Four filter cubes of a microscope ride on a motor-driven slide. Please design the bed under its rail, which stands on the instrument's base plate. Measure from the motor end, the rail's centre line and the bed's top.

The rail is 12 mm wide and 175 long and starts at 2 mm; its M3 screw holes come every 25 mm from 14.5. The guide block is 27 wide and 45.4 long. Its centre travels from 40 to 142 mm, and it needs a hard stop at each end.

The slide's underside runs 13 mm above the bed, and must clear a mirror block 31.75 mm high on the same base. Cubes and tray weigh 6 N and hang 55 mm to one side.

The motor's plate closes the end face. It has two M3 clearance holes 3.2 mm below the top, one 10 mm toward the lead screw, one 5 mm away from it. Seen from the motor, the lead screw is to the right of the rail. The base has 4.5 mm holes on the centre line at 35 and 145 mm. We make 400 instruments a year.

The bed's height is what matters, because it lifts the slide over the mirror block. A stock bar of 31.75 x 22.225 mm does it: 22.2 + 13 = 35.2 mm, which clears the 31.75 mm block by 3.5 mm. A 19.05 mm bar would leave 0.3 mm. So the bed is 6061-T6 bar cut to 180 mm, with its section left as bought. Cubes and tray load it with only 6 N x 55 mm = 0.33 N m.

Every second hole of the rail gets an M3 thread, four in all. Two M4 threads from below hold the bed to the base, and two M3 threads in the end face take the motor's plate.

The hard stops are 4 mm pins pressed into reamed holes at 15.3 and 166.7 mm, so the block's end faces meet them just at the limits of travel. They stand 10 mm off the centre line. There they clear the rail by 2 mm and still lie within the block's width.

Nothing could be fastened to a plain bar, and the guide block would have no stops. The bed therefore has ten holes:
- in the top, on the centre line, four M3 threads 5.5 mm deep at 14.5, 64.5, 114.5 and 164.5 mm;
- in the top, on the side away from the lead screw, the two pin holes, reamed to 3.98 mm and 8 mm deep;
- from below, on the centre line, two M4 threads 11 mm deep at 35 and 145 mm;
- in the motor's end face, 3.2 mm below the top, two M3 threads 6.6 mm deep, one 10 mm from the centre line on the lead screw's side and one 5 mm from it on the other.

The part in build123d (millimetres):

```python
"""Slide bed."""

from build123d import *

BAR_W = 31.75
BAR_H = 22.225
BED_L = 180
CUT = Mode.SUBTRACT
HOLES = {}


def cut_holes(piece):
    """Cuts the noted holes into the part that is being built."""
    drills = []
    for h in HOLES[piece]:
        plane = Plane(h["at"], z_dir=h["along"])
        drills.append(Solid.make_cylinder(h.get("ream", h["d"]) / 2, h["depth"], plane))
        if "tap" in h:
            drills.append(Solid.make_cylinder(h["tap"] / 2, h["tap_depth"], plane))
    add(drills, mode=CUT)


def block(x0, x1, y0, y1, z0, z1, mode=Mode.ADD):
    with Locations((min(x0, x1), y0, z0)):
        Box(abs(x1 - x0), y1 - y0, z1 - z0, align=Align.MIN, mode=mode)


piece = "Slide bed"
width = BAR_W
length = BED_L

# The lead screw is on the -x side; threads are drilled deeper than they are tapped
HOLES[piece] = [
    # M3 for every second hole of the rail
    *({"at": (0, y, 0), "along": (0, 0, -1), "d": 2.5, "depth": 7, "tap": 3, "tap_depth": 5.5} for y in (-14.5, -64.5, -114.5, -164.5)),
    # Stop pins, pressed in
    *({"at": (10, y, 0), "along": (0, 0, -1), "d": 3.8, "depth": 8, "ream": 3.98} for y in (-15.3, -166.7)),
    # M4 from below, for the base
    *({"at": (0, y, -BAR_H), "along": (0, 0, 1), "d": 3.3, "depth": 13.15, "tap": 4, "tap_depth": 11.05} for y in (-35, -145)),
    # M3 in the end face, for the motor's plate
    *({"at": (x, 0, -3.175), "along": (0, -1, 0), "d": 2.5, "depth": 8.15, "tap": 3, "tap_depth": 6.65} for x in (-10, 5)),
]

with BuildPart() as part:
    block(-BAR_W / 2, width - BAR_W / 2, -length, 0, -BAR_H, 0)
    cut_holes(piece)

result = part.part
```
